- A robot's column has a round opening through which a fitter reaches the cable clamp inside. This part closes it.
- The opening is 130 across, in an upright milled face on a round boss of 184.
- M6 threads lie in that face on a 158 circle about the opening's centre, at 60°, 180° and 300°.
- Behind it are only cables with their own jackets; it keeps out hands and coarse dirt and need not be watertight.
- It carries no load beyond a knock or a fitter's weight leaning on it.
- It comes off at cable service, with one key.
- Needed: 400 a year. It is seen from outside, in a damp hall.

A plain disc is enough, since nothing behind it needs a seal. I laser-cut it from 5 mm S235. Thinner sheet would also close the hole, but 5 mm stays flat on three screws when someone leans on it, without a pressed rim.

The diameter is 180. That covers the 130 opening by 25 all round and stays 2 mm inside the boss's edge, so the disc does not overhang. The three holes are 6.6 on the 158 circle, which leaves 7.7 mm of metal outside each.

There is no bend, thread or machined face. Tumbling takes the edge off for the fitter's hands, and paint protects the steel.

The part in CadQuery (millimetres):

```python
"""Hand hole cover."""

import cadquery as cq

CLEARANCE = {3: 3.4, 4: 4.5, 5: 5.5, 6: 6.6, 8: 9, 10: 11, 12: 13.5, 14: 15.5, 16: 17.5, 20: 22, 24: 26}
HAND_COVER = (180, 5)
HAND_COVER_BOLTS = (158, 3, 6, 60)  # circle, count, size, first angle

diameter, thickness = HAND_COVER
bolt_circle, bolt_count, bolt_size, first_angle = HAND_COVER_BOLTS

result = (
    cq.Workplane("XY")
    .circle(diameter / 2)
    .extrude(thickness)
    .faces(">Z")
    .workplane(origin=(0, 0, thickness))
    .polarArray(bolt_circle / 2, first_angle, 360, bolt_count)
    .hole(CLEARANCE[bolt_size])
)
```
